This link joins a robot's shoulder joint J2 to its elbow joint J3 and hides their wiring.

- Datum: J2's output face. J3's axis is parallel, 400 mm away; its face looks the same way, 12 mm further back.
- J2's hub: 34 mm pilot, eight M6 on 48 mm, 4 mm pin at radius 20. J3's: 21 mm pilot, eight M5 on 32 mm, 3 mm pin at radius 15. Each pin points away from the other joint, midway between screws.
- Screws (11 and 7.8 kN each) go in from the far side, on steel washers of 60 and 43 mm.
- Fixed cases behind the faces: J2 110 mm wide from 1 mm back, 125 from 5 over its screw heads, 130 from 9; J3 85 from 1, 108 from 2.
- Far-side covers: four M3 on 99 and 80 mm.
- One M3 cable clip per end.
- Peak 333 N m about J2; 125 N beyond the elbow acts up to 205 mm behind the datum.
- 500 yearly.

Bending, some torsion and hidden wires call for a closed, hollow beam. I sand-cast it in A356-T6 round one core; at 500 a year a die-casting tool would not pay, and could not form this hollow.

Walls are 4.5 mm. At its thinnest, about 90 × 51 mm, the full 333 N m gives 333,000 × 45 / 1.17 million = 13 MPa. The 125 N, up to 0.24 m from the beam's middle, adds 30 N m of torsion.

Openings of 86 and 68 mm lie on the far side, in line with the joints. They carry the core's prints, then let washers and screwdriver in. The barrels taper away from the parting, for draft.

The hub webs are milled to 9 and 8 mm, with spot faces for the washers. At J2 the barrel reaches 8 mm past the hub face, in bores of 111.5 and 127.2 mm, and hides the case with a 1 mm gap. At J3 it reaches only 1 mm, as the case widens there.

CAD program (CadQuery, mm):

```python
"""Upper arm. The origin lies on J2's axis, 97 mm behind J2's output face; x runs toward J3, and z along the axes toward the far side."""

import math
import cadquery as cq

UPPER_ARM = 400  # J2 to J3
J2_HUB = 97
J3_HUB = 85
CLEAR = {2: 2.4, 2.5: 2.7, 3: 3.4, 4: 4.5, 5: 5.5, 6: 6.6, 8: 9}
HEAD = {2: 3.8, 2.5: 4.5, 3: 5.5, 4: 7, 5: 8.5, 6: 10}
DOWEL, DOWEL_PLAY = 6, 0.03  # length, half of it pressed in; a joint is turned against its dowels while its screws are tightened, and so keeps its zero
LEAD_IN = 0.4
SPOT_FACE = 1.5  # into the cored webs, under the hub washers

BIG = dict(nose=110, cup_bolts=(40, 6, 20), flange=(126, 9, 15), flange_bolts=(118, 4, 14),
           pilot=34, hub_bolts=(48, 6, 20), hub_count=8, dowel=4, web=9, washer=60)
MID = dict(nose=85, cup_bolts=(30, 5, 18), flange=(104, 10, 15), flange_bolts=(95, 4, 12),
           pilot=21, hub_bolts=(32, 5, 20), hub_count=8, dowel=3, web=8, washer=43)
ARM_PARTING, ARM_EDGE, ARM_WALL, ARM_FLANGE = 105, 6, 4.5, 6
ARM_ENDS = (dict(x=0, joint=BIG, hub=J2_HUB, face=89, r=65.3, top=166, top_r=59, opening=86, cover=(54, 11), screw=3, screws=4),
            dict(x=UPPER_ARM, joint=MID, hub=J3_HUB, face=84, r=54.3, top=147, top_r=50.5, opening=68, cover=(44.5, 11), screw=3, screws=4))
ARM_ROWS = [(0, 64.4, 57.5, 90.5, 164), (50, 61, 56, 91, 165), (100, 56, 53.5, 94, 165), (150, 52, 50, 96, 164), (200, 49, 47, 96.5, 162), (250, 47, 45, 96, 158), (300, 45.5, 43.5, 95, 152),
            (350, 45, 43, 94, 145), (400, 46, 42, 93, 140)]
ARM_MOUNTS = ((36, -13), (27, -17))  # radius and angle of each cable clip


def revolved(origin, points):
    """A body turned about the vertical through its origin, from (radius, z) points."""
    return cq.Workplane("XZ", origin=origin).polyline(points).close().revolve(360, (0, 0, 0), (0, 1, 0))


def cylinder(x, z, diameter, height):
    return cq.Workplane("XY", origin=(x, 0, z)).circle(diameter / 2).extrude(height)


def socket_section(j, depth):
    """The bores in the link that a joint drives: pilot, room for the nose, and, where it reaches so far, for the flange."""
    heads = j["flange"][1] - j["flange_bolts"][1] - 1
    pilot, r = j["pilot"] / 2, (j["nose"] + 1.5) / 2
    room = [(r, 0)]
    if depth > heads:
        room.append((r, -heads))
        r = (j["flange"][0] + 1.2) / 2
        room.append((r, -heads))
    return [(0, j["web"] + 1), (pilot, j["web"] + 1), (pilot, LEAD_IN), (pilot + LEAD_IN, 0), *room,
            (r, LEAD_IN - depth), (r + LEAD_IN, -depth), (0, -depth)]


def arm_joint(e):
    """A joint's output face on the upper arm, with x toward the arm's middle."""
    return cq.Plane(origin=(e["x"], 0, e["hub"]), xDir=(-1 if e["x"] else 1, 0, 0), normal=(0, 0, -1))


def upper_arm_body(wall=0.0):
    """The arm as a solid, or with a wall the room in it: a flat, waisted beam between two tapering barrels."""
    sections = []
    for x, half, outer, low, top in ARM_ROWS:
        side = [(half - 0.5 - wall, low + wall), (half - wall, ARM_PARTING), (outer - wall, top - wall)]
        outline = cq.Wire.makePolygon([cq.Vector(y, z, 0) for y, z in [*side, *[(-y, z) for y, z in side[::-1]]]], close=True)
        section = cq.Face.makeFromWires(outline)
        corners = [v for v in section.Vertices() if abs(v.Y - ARM_PARTING) > 0.01]
        section = section.fillet2D(ARM_EDGE - 0.8 * wall, corners)
        sections.append(section.outerWire().moved(cq.Plane.named("YZ", (x, 0, 0)).location))
    body = cq.Workplane(obj=cq.Solid.makeLoft(sections))

    for e in ARM_ENDS:
        x, r, low, high = e["x"], e["r"], e["face"], e["top"]
        if wall:  # the web and the cover's flange keep their thickness where the beam runs in
            low, high = e["hub"] + e["joint"]["web"] + SPOT_FACE, e["top"] - ARM_FLANGE
            body = body.cut(cylinder(x, low, 2 * (r + 1), -20)).cut(cylinder(x, high, 2 * (r + 1), 20))
        waist = [(r + 0.4 - wall, ARM_PARTING)] if low < ARM_PARTING else []
        barrel = revolved((x, 0, 0), [(0, low), (r - wall, low), *waist, (e["top_r"] - 0.9 * wall, high), (0, high)])
        body = body.union(barrel.faces(">Z").edges().fillet(3))
    return body


arm = upper_arm_body().cut(upper_arm_body(ARM_WALL))

for e, (mount_radius, mount_angle) in zip(ARM_ENDS, ARM_MOUNTS):
    j, x, hub, top = e["joint"], e["x"], e["hub"], e["top"]
    place = arm_joint(e)
    through = j["web"] + SPOT_FACE

    # socket, cover opening and washer seat
    arm = arm.cut(revolved((x, 0, hub), socket_section(j, hub - e["face"])))
    arm = arm.cut(cylinder(x, top, e["opening"], -(ARM_FLANGE + 1)))
    arm = arm.cut(cylinder(x, hub + through + 1, j["washer"] + 0.5, -(SPOT_FACE + 1)))

    # hub screws
    arm = arm.cut(
        cq.Workplane(place)
        .polarArray(j["hub_bolts"][0] / 2, 180 / j["hub_count"], 360, j["hub_count"])
        .circle(CLEAR[j["hub_bolts"][1]] / 2)
        .extrude(-through)
    )

    # reamed dowel hole
    r, depth = (j["dowel"] + DOWEL_PLAY) / 2, DOWEL / 2 + 0.4
    arm = arm.cut(
        revolved(
            place.toWorldCoords((-j["cup_bolts"][0] / 2, 0, 0)),
            [(0, 0), (r, 0), (r, depth), (r - 0.1, depth), (r - 0.1, depth + 0.6), (0, depth + 0.6 + 0.36 * r)],
        )
    )

    # cable clip's screw
    angle = math.radians(mount_angle)
    arm = arm.cut(
        cq.Workplane(place)
        .pushPoints([(mount_radius * math.cos(angle), mount_radius * math.sin(angle))])
        .circle(3 / 2)
        .extrude(-through)
    )

    # cover screws
    arm = arm.cut(
        cq.Workplane("XY", origin=(x, 0, top))
        .polarArray((2 * e["cover"][0] - HEAD[e["screw"]] - 3.5) / 2, 0, 360, e["screws"])
        .circle(e["screw"] / 2)
        .extrude(-ARM_FLANGE)
    )

result = arm
```
